We need the front cover of a robot's knee, between two painted thigh shells. Heights count from the knee axis, y forward from it.

It fixes to a block whose front face is at y 46, with two M3 threads on the centre line at heights 36 and 58. The thigh shells leave an opening 67.2 wide up to height 106. It narrows to 49.2 at 122 and ends at about 184. The shells stop 24 below the axis; from there down the guard covers the whole front.

Its surface must run on from theirs. The front is at y 52, 63, 66, 71, 75 and 79 at heights -47, -29, 0, 91, 126 and 161. Half width near the axis is 46. Round knee caps of 47 radius sit outside 46.5 from the centre. The shin's cover starts 52 below the axis and swings away backward.

It takes knocks and is painted. 40 a year.

The surface is doubly curved and has to match two neighbours. At 40 a year a mould wouldn't pay, so it is printed in PA12 powder and painted.

The guard is cut from the same skin as the thigh shells, with a 2.5 mm wall. Its outline stays 0.6 mm inside theirs, which gives an even seam. Below the shells it widens to the full 92 mm and wraps back to y 20. It ends 47 mm below the axis, 5 mm above the shin's cover.

Two posts, 10 mm in diameter, run from the wall back to the block's face at y 46. The screws then pull on solid posts and don't bend the wall, and a knock in the middle goes straight to the block. The heads sit 7 and 8 mm deep in the posts, out of sight from the side.

The top needs ribs to take knocks. Above height 122 the wall is a free strip 48 mm wide, 62 long and 2.5 thick, and at 1700 MPa for PA12 a push of 10 N on its end would bend it in by over 7 mm if it were plain. So two ribs, 3 mm thick and 15 mm deep, run behind the wall from the upper post to the top corners; 20 mm are free there. Each has about 2800 mm⁴ with the wall beside it, and the same push on a corner, 123 mm from the post, bends it by about 1.3 mm. A single rib on the centre line would let a corner twist in by nearly 4 mm. A short rib ties the two posts together, so that the thin wall between them doesn't give instead.

The part in build123d (millimetres):

```python
"""Knee guard. The origin lies 276 above the knee axis, with y forward and z up."""

import math
from dataclasses import dataclass, replace
from functools import cache
from build123d import *

X = Vector(1, 0, 0)
Y = Vector(0, 1, 0)
THIGH = 276  # from the origin down to the knee axis
WALL = 2.5
THIGH_ROWS = [(-323, 45, -30, 52, 8, 8, 18, 18, 10), (-305, 46, -46, 63, 10, 10, 20, 20, 12), (-276, 46, -54, 66, 12, 12, 20, 20, 12),
              (-185, 46, -58, 71, 12, 12, 21, 21, 13), (-150, 57, -62, 75, 20, 20, 26, 26, 16), (-115, 65, -73, 79, 26, 24, 30, 28, 18),
              (-78, 66, -79, 82, 27, 24, 30, 28, 18), (-52, 66, -76, 80, 27, 24, 30, 28, 18), (-28, 61, -65, 70, 27, 26, 29, 28, 18),
              (-13, 56, -56, 57, 28, 28, 28, 28, 20), (-3, 55, -55, 55, 29, 29, 29, 29, 20)]
POST = 5  # radius of the shells' screw posts


@dataclass(frozen=True)
class Thread:
    pitch: float
    clear: float
    counterbore: float
    cap: tuple  # ISO 4762: head diameter, key
    button: tuple = ()  # ISO 7380: head diameter, key


THREAD = {2: Thread(0.4, 2.4, 4.4, (3.8, 1.5)), 2.5: Thread(0.45, 2.9, 5.2, (4.5, 2), (4.7, 1.5)), 3: Thread(0.5, 3.4, 6.5, (5.5, 2.5), (5.7, 2)),
          4: Thread(0.7, 4.5, 7.8, (7, 3), (7.6, 2.5)), 5: Thread(0.8, 5.5, 9.5, (8.5, 4)), 6: Thread(1, 6.6, 11, (10, 5), (10.5, 4)), 8: Thread(1.25, 9, 15, (13, 6), (14, 5))}
CAP, BUTTON = "ISO4762", "ISO7380"  # class 10.9, all set with threadlocker


def facing(at, way, top=None):
    """A place whose Z axis points that way, with its Y axis toward top."""
    return Location(Plane(Vector(at), x_dir=top.cross(way) if top else None, z_dir=way))


def flip(place):
    """The same place on the other side of x = 0."""
    p = Plane(place)
    return Location(Plane((-p.origin.X, p.origin.Y, p.origin.Z), (p.x_dir.X, -p.x_dir.Y, -p.x_dir.Z), (-p.z_dir.X, p.z_dir.Y, p.z_dir.Z)))


class Pattern:
    def moved(self, place):
        return replace(self, places=tuple(place * p for p in self.places))

    @property
    def opposite(self):
        return replace(self, places=tuple(map(flip, self.places)))


@dataclass(frozen=True)
class Screws(Pattern):
    """Each place lies on the tapped face and points to the head, which bears a grip away."""
    d: float
    length: float
    grip: float
    places: tuple
    standard: str = CAP


def screws(d, length, grip, way, *points, standard=CAP):
    return Screws(d, length, grip, tuple(facing(p, way) for p in points), standard)


def shell_screws(length, way, *points):
    return screws(3, length, length - 5, way, *points, standard=BUTTON)


THIGH_HALF = 33
THIGH_PLATE_T = 8
THIGH_FACE = THIGH_HALF + THIGH_PLATE_T
THIGH_SCREWS = shell_screws(12, X, (THIGH_FACE, 38, -146), (THIGH_FACE, -38, -146))
KNEE_GUARD_SCREWS = shell_screws(20, Y, (0, 46, -218), (0, 46, -240))
KNEE_GUARD = [(60, -330), (60, -301), (33, -301), (33, -170), (24, -154), (24, -92)]
GUARD_RIBS = [(2, -214), (22, -92), (19, -92), (0, -207.6)]  # a V from the upper post to the top corners, clear of the screw's head
GUARD_RIB_SIDE = [(51.7, -214), (68, -214), (69.8, -185), (80.1, -92), (63.9, -92), (53.5, -185)]  # from the middle of the wall to 15 behind it
GUARD_RIB_T = 3


def outline(*corners):
    """A polygon through corners (u, v) or (u, v, fillet radius)."""
    points, ends, edges = [Vector(c[:2]) for c in corners], [], []
    for k, (p, corner) in enumerate(zip(points, corners)):
        a, b = (points[k - 1] - p).normalized(), (points[(k + 1) % len(points)] - p).normalized()
        r, half = sum(corner[2:]), math.radians(a.get_angle(b)) / 2
        ends.append((p + a * (r / math.tan(half)), p + b * (r / math.tan(half))))
        if r:
            edges.append(Edge.make_three_point_arc(ends[k][0], p + (a + b).normalized() * (r / math.sin(half) - r), ends[k][1]))
    edges += [Edge.make_line(ends[k - 1][1], ends[k][0]) for k in range(len(ends)) if (ends[k - 1][1] - ends[k][0]).length > 1e-5]
    return Face(Wire(edges))


def rect(u0, u1, v0, v1, r=0):
    return outline((u0, v0, r), (u1, v0, r), (u1, v1, r), (u0, v1, r))


def twin(*corners):
    """A polygon that is symmetric about u = 0, from the corners of its +u half."""
    return outline(*corners, *((-c[0], *c[1:]) for c in reversed(corners) if c[0]))


def hull(*circles):
    """The outline of a belt round circles (u, v, radius), given anticlockwise."""
    normals, edges = [], []
    for (u0, v0, r0), (u1, v1, r1) in zip(circles, circles[1:] + circles[:1]):
        normals.append(math.atan2(v1 - v0, u1 - u0) - math.acos((r0 - r1) / math.hypot(u1 - u0, v1 - v0)))
    on = lambda c, a: Vector(c[0] + c[2] * math.cos(a), c[1] + c[2] * math.sin(a))
    for k, c in enumerate(circles):
        a, b = normals[k - 1], normals[k]
        edges.append(Edge.make_line(on(circles[k - 1], a), on(c, a)))
        if c[2]:
            edges.append(Edge.make_three_point_arc(on(c, a), on(c, a + (b - a) % math.tau / 2), on(c, b)))
    return Face(Wire(edges))


def polar(r, degrees):
    return r * math.cos(math.radians(degrees)), r * math.sin(math.radians(degrees))


def across(axis, at):
    return Pos(axis * at) * Location(Plane.YZ if axis == X else Plane.XZ if axis == Y else Plane.XY)


def pad(axis, start, end, *sketches, mode=Mode.ADD):
    """Extrudes sketches from start to end along the axis."""
    extrude([sketch.moved(across(axis, start)) for sketch in sketches], amount=end - start, dir=axis, mode=mode)


def pocket(axis, start, end, *sketches):
    pad(axis, start, end, *sketches, mode=Mode.SUBTRACT)


def keep(axis, start, end, sketch):
    pad(axis, start, end, sketch, mode=Mode.INTERSECT)


def bores(places, *profile):
    """The same turned hole at each place."""
    tool = Solid.revolve(outline(*profile).moved(Location(Plane.XZ)), 360, Axis.Z)
    add([tool.moved(place) for place in places], mode=Mode.SUBTRACT)


def clearance(*patterns, above=12):
    """Clearance holes, counterbored from the heads' seat outward."""
    for p in patterns:
        r, head = THREAD[p.d].clear / 2, THREAD[p.d].counterbore / 2
        bores(p.places, (0, -1), (r, -1), (r, p.grip), (head, p.grip), (head, p.grip + above), (0, p.grip + above))


def faceted(z, half, back, front, back_x, back_y, front_x, front_y, blend):
    """An octagon with blended corners."""
    side = [(half - back_x, back), (half, back + back_y), (half, front - front_y), (half - front_x, front)]
    points = [Vector(x, y, z) for x, y in side + [(-x, y) for x, y in reversed(side)]]
    toward = lambda p, q: p + (q - p) * (0.47 * math.tanh(blend / (0.47 * (q - p).length)))
    edges = []
    for before, p, after in zip(points[-1:] + points, points, points[1:] + points[:1]):
        edges += [Edge.make_bezier(toward(p, before), p, toward(p, after)), Edge.make_line(toward(p, after), toward(after, p))]
    return Wire(edges)


def oval(z, half, back, front, fullness):
    """A superellipse."""
    def point(degrees):
        c, s = polar(1, degrees)
        r = (abs(c) ** fullness + abs(s) ** fullness) ** (-1 / fullness)
        return Vector(half * r * c, (back + front) / 2 + (front - back) / 2 * r * s, z)
    return Wire([Edge.make_spline([point(a) for a in range(45, 405, 15)], periodic=True, parameters=list(range(25)))])


def keyhole(y, r, half, bottom):
    return hull((0, 0, r), (-half, bottom, 0), (half, bottom, 0)).outer_wire().moved(across(Y, y))


def even(rows):
    """Rows at even steps, on curves that pass through the given ones and never overshoot them."""
    steps = [math.hypot(b[0] - a[0], max(abs(v - u) for u, v in zip(a[1:4], b[1:4]))) for a, b in zip(rows, rows[1:])]
    rates = [[(v - u) / h for u, v in zip(a, b)] for a, b, h in zip(rows, rows[1:], steps)]
    slopes = [rates[0], *([2 * p * q / (p + q) if p * q > 0 else 0 for p, q in zip(a, b)] for a, b in zip(rates, rates[1:])), rates[-1]]
    out, count = [], 2 * len(rows) + 3
    for i in range(count):
        s, k = i * sum(steps) / (count - 1), 0
        while k < len(steps) - 1 and s > steps[k]:
            s, k = s - steps[k], k + 1
        t, h = s / steps[k], steps[k]
        out.append([(1 + 2 * t) * (1 - t) ** 2 * a + t * (1 - t) ** 2 * h * p + t * t * (3 - 2 * t) * b + t * t * (t - 1) * h * q
                    for a, b, p, q in zip(rows[k], rows[k + 1], slopes[k], slopes[k + 1])])
    return out


def skin(section, rows, wall=0):
    """The solid through the rows, or the one that lies a wall's thickness inside it."""
    rows, wires = even(rows), []
    inward = {faceted: (-1, 1, -1, -0.5, -0.5, -0.5, -0.5, -0.4), oval: (-1, 1, -1, 0), keyhole: (-1, -1, -1)}[section]
    for k, row in enumerate(rows):
        a, b = rows[max(k - 1, 0)], rows[min(k + 1, len(rows) - 1)]
        lean = [min(math.hypot(1, (q - p) / (b[0] - a[0])), 2.2) for p, q in zip(a[1:4], b[1:4])] + [1] * 5
        wires.append(section(row[0], *(size + wall * way * slope for size, way, slope in zip(row[1:], inward, lean))))
    return Solid.make_loft(wires)


def hollow(outer, room, *patterns):
    """A shell round the room, with a post and a sunk hole for each screw."""
    posts = [Solid.make_cylinder(POST, 120, Plane(place)) for p in patterns for place in p.places]
    add(outer)
    add(room.cut(*posts) if posts else room, mode=Mode.SUBTRACT)
    clearance(*patterns, above=100)


@cache
def thigh_shell():
    with BuildPart() as part:
        hollow(skin(faceted, THIGH_ROWS), skin(faceted, THIGH_ROWS, WALL), THIGH_SCREWS, KNEE_GUARD_SCREWS)
        pocket(Y, -99, 0, rect(-THIGH_HALF - 1, THIGH_HALF + 1, -340, 84 - THIGH, 6))  # the hollow of the knee
    return part.part


def guard_ribs():
    """The two ribs that stiffen the guard's top."""
    with BuildPart() as part:
        pad(X, -24, 24, outline(*GUARD_RIB_SIDE))
        keep(Y, 40, 99, twin(*GUARD_RIBS))
    return part.part


with BuildPart() as part:
    add(thigh_shell())
    keep(Y, 20, 99, twin(*KNEE_GUARD))
    add(guard_ribs())
    pad(X, -GUARD_RIB_T / 2, GUARD_RIB_T / 2, rect(51, 67, -236, -222))  # ties the two posts together

result = part.part
```
